One a robot, 2,000 a year. It is the load-bearing member of a serving robot's middle shelf. Datum: the robot's axis, front toward -y; sizes in mm.
- Stands on two pillars: M5 at (±130.5, 147.9) and (±175.1, 90.9), 5 mm dowels at (±155.5, 121.5).
- Carries two bars, 25.4 wide, for the top shelf: M6 from above at (±63.5, 120) and (±63.5, 165).
- Carries a load cell on top, held from below by M5 at (±7.5, 106). Its overload stop, a set screw, lands on the plate at (0, -19).
- Camera below: M3 at (±22.5, -165).
- A second camera stands in front at this height, within x = ±50 and forward of y = -179.
- Lower panel, screwed from above: (±170, 20), (±58, -152), (0, 152), 3.5 mm screws.
- Shells and ring, M4 from above: (±79, -175), (±192, -10), (±98, 165), (±64, -182), (±28, 184).
- A switch reaches in from the rear to y = 181, within x = ±10, at this height.
- Shell inside: radius 212.
- Load: 10 kg on each shelf, and a 150 N hand on the top shelf's rim, 210 mm from the axis; the top shelf must not sag visibly.

Everything mates on two parallel levels, so a flat plate will do: 6061-T6, laser cut, with the threads and dowel holes drilled, tapped and reamed afterwards.

The heavy path runs from the bars out to the pillars, so a beam about 110 mm deep crosses there. The top tray hangs about 121 mm ahead of the pillars and twists the beam by 98 × 0.121 / 2 = 6 N m a side. The middle tray, through its load cell, adds as much. Over the 55 mm between bar and pillar, a 6.35 mm plate turns about 0.0027 rad under both, 0.9 mm at the top shelf's front edge, which is too little to see. A 4.76 mm plate would turn 2.4 times as far. A hand on the front rim adds 150 × 0.331 / 2 = 25 N m a side and dips the edge a further 1.9 mm until it lifts. A leaning hand adds about 50 MPa of shear at worst, so stiffness decides.

Forward of the beam a spine, narrowing from 48 to 36 mm, and two side arms reach the camera, panel and shells. A notch 32 mm wide clears the switch. The bars' screws go into clinch nuts, and the cell's heads are sunk flush from below.

The part in build123d (millimetres):

```python
"""Shelf spider. A beam across the pillar cores, with arms for the shells, a spine for the cameras and a notch for the emergency stop."""

import math
from build123d import *

PLATE_T = 4.76
THICK_T = 6.35
CLEAR = {3: 3.4, 4: 4.5, 5: 5.5, 6: 6.6, 8: 8.5}  # clearance holes by thread
CLINCH = {4: (5.4, 7.9, 2), 5: (6.4, 8.7, 2), 6: (8.7, 11, 4)}  # self-clinching nuts: shank, body, height
DOWEL_SLIP = 5.03
SUNK = 2.24  # ISO 10642 head over thread
MID_RIM = 803
TRAY_H = 23
DISH_T = 3
CELL_H = 14.5
CELL_SPAN = 106
CELL_PITCH = 15
SCALE_H = TRAY_H + DISH_T + PLATE_T + CELL_H  # from the spider to the tray's rim
MID_TOP = MID_RIM - SCALE_H
MID_Z = MID_TOP - THICK_T
SHELF_LUGS = [(79, -175), (192, -10), (98, 165)]
FRONT_LUG = (64, -182)
REAR_LUG = (28, 184)
UNDER_BOSSES = [(170, 20), (-170, 20), (58, -152), (-58, -152), (0, 152)]
BAR_X = 63.5
BAR_SCREWS_MID = (120, 165)
CORE_AZIMUTH = 128
CORE_PORTS = [(-36.2, 193.9), (36.2, 193.9)]
CORE_PIN = (0, 197.3)
UPPER_R = 205
CAMERA_PITCH = 45
DOWN_CAMERA_Y = -165


def sin(degrees):
    return math.sin(math.radians(degrees))


def cos(degrees):
    return math.cos(math.radians(degrees))


def pair(*points):
    """The points and their mirror images in x."""
    return [(side * p[0], *p[1:]) for p in points for side in (1, -1)]


def whole(half):
    """A symmetric outline from its +x half."""
    return [*half, *((-x, y) for x, y in reversed(half) if x)]


def level(z):
    return Plane.XY.offset(z)


def turned(profile, rounds=()):
    """A solid of revolution about z, from (radius, z) corners and (corner number, radius) fillets."""
    with BuildPart() as part:
        with BuildSketch(Plane.XZ) as section:
            Polygon(*profile, align=None)
            for corner, radius in rounds:
                fillet(section.vertices().sort_by_distance((*profile[corner], 0))[0], radius)
        revolve(axis=Axis.Z)
    return part.part


def countersink(plane, thread, depth=20):
    """A clearance hole with the seat of an ISO 10642 head, down from the plane."""
    head, bore = SUNK * thread / 2, CLEAR[thread] / 2
    return plane.location * turned([(0, 1), (head, 1), (head, 0), (bore, bore - head), (bore, -depth), (0, -depth)])


def holes(points, diameter):
    """Round holes in the sketch that is open."""
    with Locations(*points):
        Circle(diameter / 2, mode=Mode.SUBTRACT)


CELL_SCREWS = pair((CELL_PITCH / 2, CELL_SPAN))


def on_core(side, point):
    """A point of the core's section, on the left (1) or right pillar."""
    return (side * (point[1] * sin(CORE_AZIMUTH) - point[0] * cos(CORE_AZIMUTH)), -point[1] * cos(CORE_AZIMUTH) - point[0] * sin(CORE_AZIMUTH))


CORE_SCREWS = [on_core(side, port) for side in (1, -1) for port in CORE_PORTS]
CORE_PINS = [on_core(side, CORE_PIN) for side in (1, -1)]
BAR_FOOT_SCREWS = pair(*[(BAR_X, y) for y in BAR_SCREWS_MID])
SPIDER_HALF = [(16, 166), (16, 191), (70, 191), (130, 215), (240, 100), (200, 30), (200, -22), (176, -22), (150, 30), (124, 62), (24, 62), (18, -128), (68, -140), (90, -166), (90, -185), (72, -190),
               (57, -190), (57, -173)]

with BuildPart() as spider:
    with BuildSketch(level(MID_Z)) as plan:
        Polygon(*whole(SPIDER_HALF), align=None)
        fillet(plan.vertices(), 5)
        Circle(UPPER_R + 1, mode=Mode.INTERSECT)
        holes(CORE_SCREWS, CLEAR[5])
        holes(CORE_PINS, DOWEL_SLIP)
        holes(BAR_FOOT_SCREWS, CLINCH[6][0])
        holes(UNDER_BOSSES, CLEAR[4])
        holes(pair((CAMERA_PITCH / 2, DOWN_CAMERA_Y)), CLEAR[3])
        holes(pair(*SHELF_LUGS, FRONT_LUG, REAR_LUG), 4)
    extrude(amount=THICK_T)
    for at in CELL_SCREWS:
        add(countersink(Plane((*at, MID_Z), z_dir=(0, 0, -1)), 5), mode=Mode.SUBTRACT)

result = spider.part
```
